Hooked under a concrete slab, this jaw holds a guardrail post upright. It is carried by a square tube of 28.6 mm that slides up and down in the post; take the tube's centre as datum. The slab's edge is about 14 mm from it, and the jaw must press up on the slab's underside some 175 mm from it, where a storm pushes back with 2.7 kN. When shut without a slab, it meets an upper plate that ends 190 mm from the datum and is 60 mm wide. Behind the tube, the jaw may stand out no more than 5 mm past the post's outer face, which is 17.5 mm from the datum. Concrete, rain and drops from waist height are its daily life. Yearly need: 4,000.

A flat bar on edge is stiff in the direction of the load, and two are needed to straddle the tube. Bending one S355 bar into a U gives both legs and a round nose without a weld at the tip.

The bar is 38.1 x 4.76 mm, from inch stock. The load acts 161 mm from the tube's face, so the pair carries 2,700 × 161 / 2,304 = 189 MPa.

The bend is made round a former as wide as the tube, so the legs fit its sides. Each has 176 mm of straight length, and the whole U is 195 mm long. The open ends stand 3 mm past the tube's back, which leaves a corner for a weld there as well as at the front: four upright seams in all. Zinc goes on after welding.

The model, in OpenSCAD:

```openscad
// Lower jaw. A U on edge; origin: under the middle of its open end.

$fn = 96;

INCH = 25.4;
PLATE = 3 / 16 * INCH;       // both jaws
INNER = 1.125 * INCH;        // inner tube
JAW_H = 1.5 * INCH;
JAW_R = (INNER + PLATE) / 2;
JAW_LEG = 176;               // straight part of each leg

r_out = JAW_R + PLATE / 2;
r_in = JAW_R - PLATE / 2;

eps = 0.01;

// Straight from x = end back to -JAW_LEG, then a half round.
module tongue(r, end = 0) {
    hull() {
        translate([-JAW_LEG, 0]) circle(r = r);
        translate([-JAW_LEG, -r]) square([JAW_LEG + end, 2 * r]);
    }
}

module jaw() {
    linear_extrude(height = JAW_H)
        difference() {
            tongue(r_out);
            tongue(r_in, end = eps);
        }
}

jaw();
```
